The scanner at the nose of our robot base sits lower than the frame plate, and something has to carry it there. Its scan must stay level.

Datum: drive axle's middle on the floor; x forward, z up.

- Frame plate: underside at z 100, M4 threads at x 188, y ±20. From x 240 forward the plate is cut away within y ±34.
- Scanner: 190 g, 50 square, centred on x 270, y 0, base at z 80. Four M3 threads in its base, 38 apart both ways.
- Its lead, 4 across, runs straight back at y 0 between z 89 and 85, to a hole in the plate at x 170.
- Caster wheels swing to y ±71. The front cover's inside is at x 315.

Door sills give shocks of about 5 g. Floors are mopped. One per robot, 800 a year.

The scanner's base is 20 mm below the plate it hangs from, and further forward. A Z-shaped strip makes that step: foot under the plate, web down at x 205, shelf under the scanner. I laser-cut it from 3 mm S235, fold it twice and powder coat it.

It is 63 wide, so the shelf supports the whole 50 mm base, and it stays far from the casters. The shelf runs to x 301.

The lead would hit the web, so a 14 mm notch runs through foot and web and 12 mm into the shelf. That leaves 49 mm of width. At 5 g the scanner pulls with 9.3 N, 65 mm from the web: 605 N mm on 73.5 mm³, or 8 MPa. Stiffness matters more. Under the scanner's own weight the shelf tilts by only about 0.02 degrees. The folds can tilt it far more: a press brake holds each to about 1 degree, and 1 degree puts the scan 175 mm off at 10 m. Nothing limits that yet. Before the bracket is made, its drawing must ask for a shelf parallel to the foot within 0.5 mm over its 96 mm, or 0.3 degrees, and each piece must be gauged and corrected before coating.

The M3 holes are countersunk from below, so no screw head hangs below the shelf. Two 4.5 mm holes take the M4 screws.

The model, in CadQuery:

```python
"""Lidar bracket."""

import cadquery as cq

SIDES = (1, -1)  # left, right
CLEAR = {3: 3.4, 4: 4.5, 5: 5.5, 6: 6.6}  # clearance holes, ISO 273 medium
SINK = 2.24  # ISO 10642 head, in diameters
LIDAR_X = 270
LIDAR_Z = 80
LIDAR_SCREWS = [(i * 19, j * 19) for i in SIDES for j in SIDES]
LIDAR_BRACKET_T, LIDAR_BRACKET_W, LIDAR_BRACKET_X = 3, 63, (180, 205, 301)  # heel, web, toe
LIDAR_BRACKET_SCREWS = [(188, s * 20) for s in SIDES]
BASE_Z = 100
DOWN = (0, 0, -1)
FORE = (1, 0, 0)

heel, web, toe = LIDAR_BRACKET_X
t = LIDAR_BRACKET_T
back, front = web - t / 2, web + t / 2
at = cq.selectors.NearestToPointSelector

# a bent sheet, with an inner radius of one thickness
bracket = (
    cq.Workplane("XZ")
    .polyline([
        (heel, BASE_Z), (front, BASE_Z), (front, LIDAR_Z), (toe, LIDAR_Z),
        (toe, LIDAR_Z - t), (back, LIDAR_Z - t), (back, BASE_Z - t), (heel, BASE_Z - t),
    ])
    .close()
    .extrude(LIDAR_BRACKET_W / 2, both=True)
    .edges(at((back, 0, BASE_Z - t)) + at((front, 0, LIDAR_Z)))
    .fillet(t)
    .edges(at((front, 0, BASE_Z)) + at((back, 0, LIDAR_Z - t)))
    .fillet(2 * t)
)

# the lidar's lead lies in this notch
notch = (
    cq.Workplane("XY")
    .center(heel, 0)
    .rect(2 * (web - heel + 12), 14)
    .extrude(BASE_Z)
    .edges("|Z")
    .fillet(3)
)

bracket = (
    bracket.cut(notch)
    .copyWorkplane(cq.Workplane("XY", origin=(0, 0, BASE_Z)))
    .pushPoints(LIDAR_BRACKET_SCREWS)
    .hole(CLEAR[4])
    .copyWorkplane(cq.Workplane(cq.Plane(origin=(LIDAR_X, 0, LIDAR_Z - t), xDir=FORE, normal=DOWN)))
    .pushPoints(LIDAR_SCREWS)
    .cskHole(CLEAR[3], 3 * SINK, 90)
)

result = bracket
```
